- Job: a drone measures its height with a tiny air-pressure sensor, and gusts from the rotors through the body would upset the reading. Something must shelter the sensor's port and still let the pressure through.
- Below: the sensor's lid, 1.0 mm above its circuit board.
- Above: the flat underside of a second board, 3.9 mm over the first. The piece is stuck to this one.
- The upper board comes down onto the sensor during assembly, out of sight.
- It must not load the sensor hard.
- Quantity: 50,000 a year.

Open-cell foam does both jobs: slow changes of pressure pass through its pores, while gusts are damped. A solid seal would cut the sensor off from the air.

The gap from lid to upper board is 3.9 − 1.0 = 2.9 mm. I make the foam 4 mm thick, so it is squeezed by 1.1 / 4, a little over a quarter. It bears on the lid even if the boards sit slightly apart, and stays soft enough not to strain the sensor.

The block is 3.6 mm square with 1 mm corner radii, die-cut from sheet. Stuck to the upper board beforehand, it finds its place as that board is lowered.

The model, in CadQuery:

```python
"""Barometer foam. Open-cell foam, stuck under the upper board: it bears on the barometer's lid and keeps the rotors' draught off its port."""

import cadquery as cq

PAD_R = 1
BARO_FOAM = 3.6
BARO_FOAM_T = 4
size = BARO_FOAM
thickness = BARO_FOAM_T

result = (
    cq.Workplane("XY")
    .rect(size, size)
    .extrude(thickness)
    .edges("|Z")
    .fillet(PAD_R)
)
```
